- Six of these stand round the inside of a drone's thin plastic body and prop its hatch rim from the curved bottom edge.
- Datum: body axis, z = 0 at the arm stubs, x outward through the part.
- Above: the rim's underside at z = 47.6.
- Behind the rear one of the six: the lid hinge's block, from x = 138.3 outward and from z = 39.3 up to the rim.
- Below and outside: the inner face of a 2 mm ABS skin, 171 mm out at z = 0, curving in with a radius of 42.5 mm to about z = -42 at 136 mm out. From there it falls toward the axis at 10°, to about z = -43 at 128 mm out.
- Inside: a metal ring with its edge at x = 135.4. It has a tab 12 mm wide and 1.9 mm thick, underside at z = -5, which ends at x = 138.5.
- Load: the lid latch, rated at 300 N, can press the rim down over one bracket.
- 360 a year.

The rim has to be held up by something that touches a flat ring, a flat rim and a double curve. I print it in PA12, where the curve is free and no tool is needed for 360 a year.

The main wall is 2.5 mm thick, 28 mm wide at the foot and 38 mm under the rim, to spread the support. Three windows lighten it. At the narrowest place beside them about 27 mm² remains, so 300 N gives 11 MPa, which PA12 bears easily.

A thin wall would buckle before it crushed, so two ribs stand out from it, about 15 mm deep near the bottom and running out near the top. At their lower ends they follow the skin and are bonded to it. A foot 10 mm deep widens the bond at the bottom.

A slot of 12.4 x 2.3 mm slips over the ring's tab. That sets height and angle while the glue cures.

CAD program (FreeCAD, mm):

```python
"""Wall bracket. Sits on a tab of the frame's ring, and ties the rim to the bilge; x runs outward."""

import math
import FreeCAD as App
import Part
from FreeCAD import Vector

WALL = 2
GLUE_GAP = 0.1
CROWN_Z = 119.6
DOME_R, SHOULDER_R = 205, 74
BILGE_R, BILGE_ANGLE = 44.5, 80
FLOOR_BLEND_R = 40
BELLY_Z = -47
RIM_Z = 51
GASKET_RECESS = 1.4
RIM_UNDER_Z = RIM_Z - GASKET_RECESS - WALL
FRAME_T, SLOT_PLAY = 1.9, 0.2
RING_Z = -5
RING_TAB = 12
BRACKET_R, BRACKET_T, BRACKET_W, BRACKET_FOOT, BRACKET_FOOT_Z = 135.5, 2.5, (28, 38), 10, -39.5
BRACKET_RIB, BRACKET_RIB_Y, BRACKET_RIB_TOP, BRACKET_WINDOWS_Z = 18, 13, 39, (-23.5, 11.5, 33.5)


def sin(degrees):
    return math.sin(math.radians(degrees))


def cos(degrees):
    return math.cos(math.radians(degrees))


DOME_CENTRE = Vector(0, 0, CROWN_Z - DOME_R)
DOME_ANGLE = math.degrees(math.acos(-DOME_CENTRE.z / (DOME_R - SHOULDER_R)))  # the body is widest level with the stubs


def polar(radius, angle):
    """Vector in the XZ plane, at an angle from straight up towards +x."""
    return Vector(radius * sin(angle), 0, radius * cos(angle))


def arc(centre, radius, start, end):
    points = [centre + polar(radius, angle) for angle in (start, (start + end) / 2, end)]
    return Part.Arc(*points).toShape()


def hull(inset):
    """Body and lid as one solid of revolution, inset from the skin."""
    shoulder_centre = DOME_CENTRE + polar(DOME_R - SHOULDER_R, DOME_ANGLE)
    bilge_centre = shoulder_centre + Vector(SHOULDER_R - BILGE_R, 0, 0)
    low_angle = 90 + BILGE_ANGLE
    dome = arc(DOME_CENTRE, DOME_R - inset, 0, DOME_ANGLE)
    shoulder = arc(shoulder_centre, SHOULDER_R - inset, DOME_ANGLE, 90)
    bilge = arc(bilge_centre, BILGE_R - inset, 90, low_angle)
    bilge_end = bilge_centre + polar(BILGE_R - inset, low_angle)
    fall = bilge_end.z - (BELLY_Z + inset) - (FLOOR_BLEND_R - inset) * (1 - sin(BILGE_ANGLE))
    cone_end = bilge_end + polar(fall / cos(BILGE_ANGLE), low_angle + 90)
    cone = Part.LineSegment(bilge_end, cone_end).toShape()
    blend_centre = cone_end - polar(FLOOR_BLEND_R - inset, low_angle)
    blend = arc(blend_centre, FLOOR_BLEND_R - inset, low_angle, 180)
    closing = Part.makePolygon([
        blend_centre + polar(FLOOR_BLEND_R - inset, 180),
        Vector(0, 0, BELLY_Z + inset),
        DOME_CENTRE + polar(DOME_R - inset, 0),
    ])
    profile = Part.Face(Part.Wire([dome, shoulder, bilge, cone, blend] + closing.Edges))
    solid = profile.revolve(Vector(0, 0, 0), Vector(0, 0, 1), 360)
    return solid.rotated(Vector(0, 0, 0), Vector(0, 0, 1), 180)  # keeps the seam away from the bracket


room, top, (low, high) = hull(WALL + GLUE_GAP), RIM_UNDER_Z - GLUE_GAP, BRACKET_W

outline = [(-low / 2, BELLY_Z), (low / 2, BELLY_Z), (low / 2, BRACKET_FOOT_Z), (high / 2, top), (-high / 2, top), (-low / 2, BRACKET_FOOT_Z)]
points = [Vector(BRACKET_R, y, z) for y, z in outline]
plate = Part.Face(Part.makePolygon(points + points[:1])).extrude(Vector(BRACKET_T, 0, 0))
corners = [e for e in plate.Edges if e.CenterOfMass.z > top - 0.1 and e.BoundBox.YLength < 0.1]
plate = plate.makeFillet(2, corners)

openings = []
for k, z in enumerate(BRACKET_WINDOWS_Z):
    width = 18 + 3 * k
    window = Part.makeBox(BRACKET_T, width, 18, Vector(BRACKET_R, -width / 2, z - 9))
    corners = [e for e in window.Edges if e.BoundBox.YLength < 0.1 and e.BoundBox.ZLength < 0.1]
    openings.append(window.makeFillet(2.5, corners))
slot_w, slot_h = RING_TAB + 2 * SLOT_PLAY, FRAME_T + 2 * SLOT_PLAY
openings.append(Part.makeBox(BRACKET_T, slot_w, slot_h, Vector(BRACKET_R, -slot_w / 2, RING_Z + FRAME_T / 2 - slot_h / 2)))
plate = plate.cut(openings)

ribs = []
for side in (-1, 1):
    y = side * BRACKET_RIB_Y - BRACKET_T / 2
    points = [
        Vector(BRACKET_R + 1, y, BELLY_Z),
        Vector(BRACKET_R + BRACKET_T + BRACKET_RIB, y, BELLY_Z),
        Vector(BRACKET_R + BRACKET_T, y, BRACKET_RIB_TOP),
        Vector(BRACKET_R + 1, y, BRACKET_RIB_TOP),
    ]
    ribs.append(Part.Face(Part.makePolygon(points + points[:1])).extrude(Vector(0, BRACKET_T, 0)))

foot = Part.makeBox(BRACKET_FOOT, low, BRACKET_FOOT_Z - BELLY_Z, Vector(BRACKET_R + BRACKET_T - BRACKET_FOOT, -low / 2, BELLY_Z))

bracket = plate.fuse(ribs + [foot]).removeSplitter()
result = bracket.common(room).removeSplitter()
Part.show(result)
```
